This bracket joins a cutter to the slotted steel arc that carries it round a plant. The datum is the first of two M10 bolts, on the middle plane of the 10 mm thick arc; the second is at x −21, y 65.5. Both come through the arc's slot from its +z face, and the bracket lies on the face at z −5. The cutter's holder has a flat face at z +38, with the holder below it. Its two M10 bolts, 39 mm apart, must slide anywhere along a 128 mm line that starts at x 124, y 0 and runs at 60° to x, toward +y. A jammed branch pushes with 610 N along z at x 333, y 64. A second cutter uses the same bracket turned over. We need 20 a year, for wet work.

The jam bends the neck where it leaves the arc, about 25 mm from the first bolt: 610 N × 308 mm = 188 N m. On a section of 44 × 10 mm (733 mm³) that is about 256 MPa. S235 would yield, so the plate is S355.

One laser-cut blank does the whole job. Two 60° bends step it by 53 mm, from the arc's lower face to the holder's upper one, which keeps the cutter on the arc's middle plane. Their inside radius is 20 mm, twice the thickness, so the plate doesn't crack.

The foot has a slot 10.3 mm wide and 128 mm between end centres, for the holder's bolts. Ten notches at 10 mm pitch along its edge let a setting be repeated. The two arc bolts screw into threads in the 10 mm plate, so no loose nuts are needed.

CAD program (CadQuery, mm):

```python
"""Cranked link."""

import math
import cadquery as cq

ARC_R = 376
ARC_T = 10
SLOT_W = 10.3
SIDE_LINK_ANGLE = 53
LINK_SPAN = 10.5
CRANK_W, CRANK_T, NECK_ANGLE, NECK_L, FOOT_L = 44, 10, 60, 124, 128
JOGGLE_AT, JOGGLE_ANGLE, JOGGLE_R = 51, 60, 20  # S355 bends on two thicknesses
TICK_PITCH, TICKS = 10, 10
HOLDER_FACE = 38
BOLT_D = 10


def sin(angle):
    return math.sin(math.radians(angle))


def cos(angle):
    return math.cos(math.radians(angle))


def tan(angle):
    return math.tan(math.radians(angle))


def polar(r, angle):
    return cq.Vector(r * cos(angle), r * sin(angle), 0)


def on_arc(angle, r=ARC_R):
    return polar(r, 90 + angle)


def near(x, y, z):
    return cq.selectors.NearestToPointSelector((x, y, z))


LINK_ANGLE = NECK_ANGLE + SIDE_LINK_ANGLE
SECOND_BOLT = on_arc(LINK_ANGLE - LINK_SPAN) - on_arc(LINK_ANGLE)
JOGGLE, HEAD_Z = ARC_T / 2 + CRANK_T + HOLDER_FACE, -(ARC_T + CRANK_T) / 2
CRANK_HOLES = [(0, 0), (SECOND_BOLT.x, SECOND_BOLT.y)]


def folded_sheet():
    """The joggled sheet, wider than the link."""
    half = CRANK_T / 2
    shift = half * tan(JOGGLE_ANGLE / 2)
    rise_end = JOGGLE_AT + JOGGLE / tan(JOGGLE_ANGLE)
    foot_z, end = HEAD_Z + JOGGLE, NECK_L + FOOT_L
    low_outer = (JOGGLE_AT + shift, HEAD_Z - half)
    low_inner = (JOGGLE_AT - shift, HEAD_Z + half)
    high_inner = (rise_end + shift, foot_z - half)
    high_outer = (rise_end - shift, foot_z + half)

    def bends(a, b):
        return near(a[0], 0, a[1]) + near(b[0], 0, b[1])

    return (
        cq.Workplane("XZ", origin=(0, 2 * FOOT_L, 0))
        .polyline([
            (-NECK_L, HEAD_Z - half), low_outer, high_inner, (end, foot_z - half),
            (end, foot_z + half), high_outer, low_inner, (-NECK_L, HEAD_Z + half),
        ])
        .close()
        .extrude(4 * FOOT_L)
        .edges(bends(low_inner, high_inner)).fillet(JOGGLE_R)
        .edges(bends(low_outer, high_outer)).fillet(JOGGLE_R + CRANK_T)
    )


def crank_outline(neck):
    knee, half = cq.Vector(neck, 0, 0), CRANK_W / 2
    heel = half * tan(NECK_ANGLE / 2)
    toe = knee + polar(FOOT_L, NECK_ANGLE)
    right, left = toe + polar(half, NECK_ANGLE - 90), toe + polar(half, NECK_ANGLE + 90)
    height = 2 * JOGGLE
    plan = cq.Workplane("XY", origin=(0, 0, -JOGGLE))
    foot = cq.Workplane(cq.Plane(origin=(neck, 0, -JOGGLE), xDir=polar(1, NECK_ANGLE), normal=(0, 0, 1)))

    outline = (
        plan.polyline([
            (0, -half), (neck + heel, -half), (right.x, right.y),
            (left.x, left.y), (neck - heel, half), (0, half),
        ])
        .close()
        .extrude(height)
        .edges(near(neck + heel, -half, 0)).fillet(20)
        .edges(near(neck - heel, half, 0)).fillet(8)
    )
    side_link = (
        plan.pushPoints([(SECOND_BOLT.x / 2, SECOND_BOLT.y / 2)])
        .slot2D(SECOND_BOLT.Length + CRANK_W, CRANK_W, LINK_ANGLE - LINK_SPAN / 2)
        .extrude(height)
    )
    foot_end = foot.pushPoints([(FOOT_L, 0)]).circle(half).extrude(height)
    slot = foot.pushPoints([(FOOT_L / 2, 0)]).slot2D(FOOT_L + SLOT_W, SLOT_W).extrude(height)
    ticks = (  # the scale for the reach
        foot.pushPoints([(FOOT_L - (k + 0.5) * TICK_PITCH, half) for k in range(TICKS)])
        .polygon(4, math.sqrt(2))
        .extrude(height)
    )
    return outline.union(side_link).union(foot_end).cut(slot).cut(ticks)


bolt_holes = (
    cq.Workplane("XY", origin=(0, 0, -JOGGLE))
    .pushPoints(CRANK_HOLES)
    .circle(BOLT_D / 2)
    .extrude(2 * JOGGLE)
)

result = folded_sheet().intersect(crank_outline(NECK_L)).cut(bolt_holes)
```
